The drone's centre frame is two flat plates, each 4 mm thick, with 53 mm between them. Live copper bars lie inside. Please design the wall that closes one of the six sides between two arms and keeps hands and debris out. Both plates have the same two slots for it, 24.4 by 2.9 mm, centred 50 mm to either side of the wall's middle. The arm blocks leave room for 95 mm to either side. Nothing may stand proud of the plates' outer faces, because a canopy and a battery rack lie close to them. The wall carries no flight load, but must not rattle loose or need a tool to fit before the upper plate goes on. It lives outdoors. We need 360 a year.

The wall only has to fill a gap and stay there, so it can be one flat piece held captive by the two plates. I cut it by laser from 2.5 mm 6061 sheet, which leaves 0.4 mm of play in the 2.9 mm slots. It is then tumbled and anodised.

The body is 170 mm long, 10 mm short of the room at each end, and 52.7 mm high, which leaves 0.3 mm of play in the 53 mm gap. Two tabs, 24 mm wide, reach up to 3.65 mm into each plate. That is 0.35 mm less than the plate's thickness, so they stay below the outer faces. The wall drops into the lower plate and the upper plate shuts it in, without screws or bends. It is the same either way up, so it can't be fitted wrongly.

The play in height is there for the laser: a body of the full 53 mm that comes out 0.1 mm too high keeps the plates from closing on the arm blocks.

CAD program (build123d, mm):

```python
"""Side wall."""

from build123d import *

PLATE_T = 4
FLOOR_Z, CEILING_Z = -30, 23  # faces of the room between the plates
WALL_L = 170
WALL_T = 2.5
WALL_TAB = 24
WALL_TAB_AT = 50
WALL_PLAY = 0.3  # in height, so that the plates close on the arm blocks and not on the wall

height = CEILING_Z - FLOOR_Z
with BuildPart() as wall:
    with BuildSketch():
        Rectangle(WALL_L, height - WALL_PLAY)
        with Locations((WALL_TAB_AT, 0), (-WALL_TAB_AT, 0)):
            Rectangle(WALL_TAB, height + 2 * PLATE_T - 1)
    extrude(amount=WALL_T)

result = wall.part
```
